Forty times a year, a robot's electronics tower needs a back that carries its mains entry and fan and keeps fingers away from live parts. With x from the unit's left face and z from the bench, it closes the back from the base at z 60 to the hood's top at z 505, between frame arms at x 4 and 571, and meets two side plates with M4 threads at x 9.5 and 565.5, z 95 and 470. It takes an 80 mm fan centred at (330, 250) with holes 71.5 mm apart, a snap-in mains inlet of 48 x 28 at (185, 140), sold for 1.5 or 2 mm sheet, a 16 mm data socket at (290, 140), separate connections for three earth wires near the inlet, and a second air opening.

The panel is flat, so it needs only laser cutting, powder coating with three masked pads, and the pressing-in of its earth studs. I use 1.5 mm DC01 steel, the thinner of the two sheets that the inlet is sold for.

It measures 566.4 x 444.5 mm, which leaves 0.3 mm to each frame arm. That is tight if the arms toe in, and I accept fitting it by hand in return for a narrow joint.

Air passes through slots 5 mm wide, too narrow for a 12 mm test finger. Seven slots, 56 mm long, lie over the fan, and eleven of 60 mm form the second opening. The fan's slots give about 1,900 mm², half of its swept ring, so they throttle it; tower temperature has to be measured.

Three 4 mm holes at z 140 take pressed-in earth studs, one for each wire, so that undoing one leaves the others tight. On the inside, a pad 10 mm across round each hole is masked from the powder, which would insulate the wire's tag from the panel.

The part in CadQuery (millimetres):

```python
"""Rear panel."""

import cadquery as cq

CLEAR = {3: 3.4, 4: 4.5, 5: 5.5, 6: 6.6}  # ISO 273 clearance holes
PREP_W, PREP_D = 575, 590
BASE_TOP = 60
SKIN_T = 1.5  # steel sheet of covers
FRAME_T = 4
TOWER_TOP = 505
TOWER_BACK = PREP_D - SKIN_T
UPRIGHT_T = 8
UPRIGHT_X = FRAME_T + SKIN_T
FAN_HOLES = 71.5
INLET_CUT = (48, 28)  # IEC C14 power entry module
SOCKET_D = 16
STUD_D = 4


def about(middle, size):
    return middle - size / 2, middle + size / 2


def square(u, v, du, dv):
    """The corners of a rectangle about u, v."""
    return [(a, b) for a in about(u, du) for b in about(v, dv)]


def rounded(us, vs, r):
    """A plate as thick as the skin, with rounded corners."""
    return (
        cq.Workplane("XZ", origin=(0, TOWER_BACK, 0))
        .moveTo(sum(us) / 2, sum(vs) / 2)
        .rect(us[1] - us[0], vs[1] - vs[0])
        .extrude(-SKIN_T)
        .edges("|Y").fillet(r)
    )


def vents(panel, xs, zs, count):
    """A row of upright ventilation slots in a rear wall."""
    pitch = (xs[1] - xs[0]) / (count - 1)
    middles = [(xs[0] + i * pitch, sum(zs) / 2) for i in range(count)]
    return panel.pushPoints(middles).slot2D(zs[1] - zs[0], 5, 90).cutBlind(-SKIN_T)


# places on the panel, as (x, z)
TOWER_INLET, TOWER_SOCKET = (185, 140), (290, 140)
TOWER_EARTHS = [(x, 140) for x in (240, 260, 315)]  # from the inlet; to the supply and the base
TOWER_FAN = (330, 250)
EDGE_XS = (UPRIGHT_X + UPRIGHT_T / 2, PREP_W - UPRIGHT_X - UPRIGHT_T / 2)
REAR_SCREWS = [(x, z) for x in EDGE_XS for z in (95, 470)]
TOWER_FAN_SCREWS = square(*TOWER_FAN, FAN_HOLES, FAN_HOLES)


def mains_openings(panel, inlet, sockets, earths):
    """Cut-outs for the mains inlet, the data sockets and the earth studs."""
    x, z = inlet
    return (
        panel.cut(rounded(about(x, INLET_CUT[0]), about(z, INLET_CUT[1]), 1))
        .pushPoints(sockets).hole(SOCKET_D)
        .pushPoints(earths).hole(STUD_D)
    )


def make_rear_panel():
    x, z = TOWER_FAN
    panel = rounded((FRAME_T + 0.3, PREP_W - FRAME_T - 0.3), (BASE_TOP + 0.5, TOWER_TOP), 3)
    panel = vents(panel, about(x, 54), about(z, 56), 7)
    panel = vents(panel, (400, 520), (110, 170), 11)
    panel = mains_openings(panel, TOWER_INLET, [TOWER_SOCKET], TOWER_EARTHS)
    return panel.pushPoints(REAR_SCREWS + TOWER_FAN_SCREWS).hole(CLEAR[4])


result = make_rear_panel()
```
